The job: let a strut swing freely on the side of a tilting camera plate while its screw is fully tight.

- The strut is 3 mm thick with a 4.5 mm eye. Its inner face stands 5.5 mm out from the threaded lug on the plate.
- An M3 button-head screw, head 5.7 mm across, passes through strut and spacer into the lug, tightened to about 1 kN.
- The strut turns through a limited angle, by hand, whenever the camera is set. Side play should stay near 0.1 mm at each face, because slack here shows as camera shake.
- Outdoor use, no lubrication.
- Eighty pieces a year.

If the screw squeezed the strut, the joint would bind or the screw would work loose. So the spacer carries the clamping force itself and the strut rides on a neck.

The body is 7 mm across and 5.4 mm long, which fills the gap to the strut less 0.1 mm. The neck is 4.45 mm across in the 4.5 mm eye and 3.2 mm long, so it stands 0.1 mm proud of the strut and the screw's head lands on it. The body's shoulder and the head keep the strut in place.

With a 3.2 mm bore the neck has 7.5 mm² of section. At 1 kN that is 133 MPa, about half the yield of 6061-T6. All its faces share one axis, so it is turned and parted off from bar.

The model, in build123d:

```python
"""Long spacer."""

from build123d import *

BASE = (Align.CENTER, Align.CENTER, Align.MIN)
M3_CLEAR = 3.2
DAMPER_X = 24
LUG_W = 6
RAIL_X, RAIL_T = DAMPER_X + LUG_W / 2, 3
STRUT_T = 3
SPACER_D = 7
SHORT_SPACER = 2
STRUT_NECK = 4.45
STRUT_PLAY = 0.1
STRUT_X = RAIL_X + RAIL_T + SHORT_SPACER
TRAY_W = 53
LONG_SPACER, NECK_L = STRUT_X - STRUT_PLAY - TRAY_W / 2, STRUT_T + 2 * STRUT_PLAY

with BuildPart() as spacer:
    Cylinder(SPACER_D / 2, LONG_SPACER, align=BASE)
    Cylinder(STRUT_NECK / 2, LONG_SPACER + NECK_L, align=BASE)
    Hole(M3_CLEAR / 2)

result = spacer.part
```
